A gripper's aluminium tube, 32 mm across, hangs under an underwater vehicle in a two-part clamp. This is the lower half.

Datum: the tube's axis, at the clamp's middle.

- The upper half is 51 mm wide and 25 mm long. Its flat underside lies 0.5 mm above the axis. It has M5 threads at 20.5 mm on either side of the axis, pointing down.
- The tube must be gripped firmly, and come free when this piece is taken off from below.
- Pushing the jaws onto the bottom loads their tips with 86 N upward or downward, 278 mm ahead: 24 N m on the clamp.
- The tube's anodising must not be scratched.
- The vehicle's skids are 26 mm below the axis; stay above them.
- Fresh and sea water, 50 a year.

The cap should grip hard yet spare the anodising, so it is milled from acetal, which is softer than the tube, takes up hardly any water and can't corrode against it.

It matches the upper half at 51 × 25 mm and has a half-round seat for the 32 mm tube. Its top stops 0.5 mm below the axis. That leaves a 1 mm gap between the halves, so the screws press on the tube and not on each other. Two 5.5 mm holes pass the M5 fixings.

Under the tube the cap is 3 mm thick, which puts its underside 19 mm below the axis and 7 mm above the skids. There it works as a strap. Its two fixings stand at mid-length, so it pulls on the tube at its middle, while the upper half pushes back near one end, about 8.3 mm away. Over that lever the 24 N m take some 2,880 N, or 1,440 N in each fixing. Half of the pull on each side, over the full length, gives 1,440/(25 × 3) = 19 MPa, against a yield of about 60.

The model, in build123d:

```python
"""Clamp cap."""

from collections import namedtuple
from build123d import *

CLEAR = {2: 2.4, 2.5: 2.9, 3: 3.4, 4: 4.5, 5: 5.5, 6: 6.6, 8: 9}
UP = (0, 0, 1)
SIDES = (1, -1)
Drilled = namedtuple("Drilled", "at along d depth tap tap_depth pitch sink cbore ream", defaults=(0, 0, 0, 0, None, False))
ARM_D = 32
CLAMP_W = 51
CLAMP_L = 25
CLAMP_BOTTOM = -19
CLAMP_GAP = 1
CLAMP_SCREW_X = 20.5
CLAMP_CAP_HOLES = [Drilled((s * CLAMP_SCREW_X, 0, CLAMP_BOTTOM), UP, CLEAR[5], -CLAMP_BOTTOM) for s in SIDES]
FOOT = (Align.CENTER, Align.CENTER, Align.MIN)


def outline(points, plane=Plane.XY):
    """A closed outline from (x, y, corner radius)."""
    with BuildSketch(plane) as sketch:
        with BuildLine():
            Polyline(*[p[:2] for p in points], close=True)
        make_face()
        for x, y, r in points:
            if r:
                fillet(sketch.vertices().sort_by_distance((x, y, 0))[0], r)
    return sketch.sketch


def both_sides(points):
    return points + [(-x, y, r) for x, y, r in reversed(points)]


def rod(d, start, end, mode=Mode.ADD):
    span = Vector(end) - Vector(start)
    with Locations(Plane(start, z_dir=span)):
        Cylinder(d / 2, span.length, align=FOOT, mode=mode)


def drill(holes):
    for h in holes:
        with Locations(Plane(h.at, z_dir=h.along)):
            for d, depth in ((h.d, h.depth), (h.tap, h.tap_depth), h.cbore or (0, 0)):
                if d:
                    Cylinder(d / 2, depth, align=FOOT, mode=Mode.SUBTRACT)
            if h.sink:
                Cone(h.sink / 2, h.d / 4, h.sink / 2 - h.d / 4, align=FOOT, mode=Mode.SUBTRACT)


with BuildPart() as cap:
    extrude(outline(both_sides([(CLAMP_W / 2, CLAMP_BOTTOM, 1), (CLAMP_W / 2, -CLAMP_GAP / 2, 0)]), Plane.XZ), CLAMP_L / 2, both=True)
    rod(ARM_D, (0, -CLAMP_L, 0), (0, CLAMP_L, 0), Mode.SUBTRACT)
    drill(CLAMP_CAP_HOLES)

result = cap.part
```
